Please draw the crossbar at the top of a figure's torso. It joins the two steel side walls and carries the neck, a steel tube 28.6 mm in diameter and 285 mm high, welded upright on its middle.

The walls' inner faces are 236.7 mm apart. Seen from the neck's foot, the sheet-metal shoulders are 9.5 mm above, and a motor's casing is 37 mm below. Fore and aft the left wall offers a landing from 27 mm in front of the neck's axis to well behind it.

The head itself weighs little, but people push it when they roll the machine: take 100 N at the neck's top, in any direction. The frame is welded, then powder coated and baked. 400 a year.

A push of 100 N at 285 mm, with 12.7 mm more down to the bar's axis, puts 29.8 N m on the bar. From the front it twists the bar, so I want a closed section. Rectangular tube in mild steel, 38.1 x 25.4 mm with a 1.6 mm wall, laid flat, does it. Each half takes 15 N m, which is about 5.4 N/mm² of shear.

Laid flat, it is wide enough for the 28.6 mm neck and its weld to sit on the top face. Its 25.4 mm of height leaves nearly 12 mm over the motor. It also stays within the left wall's landing, with 19 mm on each side of the neck's axis.

The length is 236.7 mm, cut square, so it drops between the walls and holds them at their distance while they are welded.

Those welds close both ends. A 5 mm hole in the middle of the underside lets the hot air out during welding and baking, which would otherwise blow through the last bit of weld or the coating.

The part in CadQuery (millimetres):

```python
"""Bridge. Its origin is the middle of the tube, 12.7 below the neck's foot; y runs from wall to wall, and z up."""

import cadquery as cq

G20 = 0.91
PLATE = 4.76


def tube(w, h, wall, length):
    """A rectangular tube along y."""
    outer = cq.Workplane("XY").box(w, length, h).edges("|Y").fillet(2 * wall)
    inner = cq.Workplane("XY").box(w - 2 * wall, length, h - 2 * wall).edges("|Y").fillet(wall)
    return outer.cut(inner)


COVER_Y = 248
FRAME_Y = COVER_Y - 2 * G20
BRIDGE = (38.1, 25.4)
BRIDGE_WALL = 1.6
BRIDGE_VENT = 5

vent = (
    cq.Workplane("XY", origin=(0, 0, -BRIDGE[1] / 2))
    .circle(BRIDGE_VENT / 2)
    .extrude(BRIDGE_WALL)
)

result = tube(*BRIDGE, BRIDGE_WALL, FRAME_Y - 2 * PLATE).cut(vent)
```
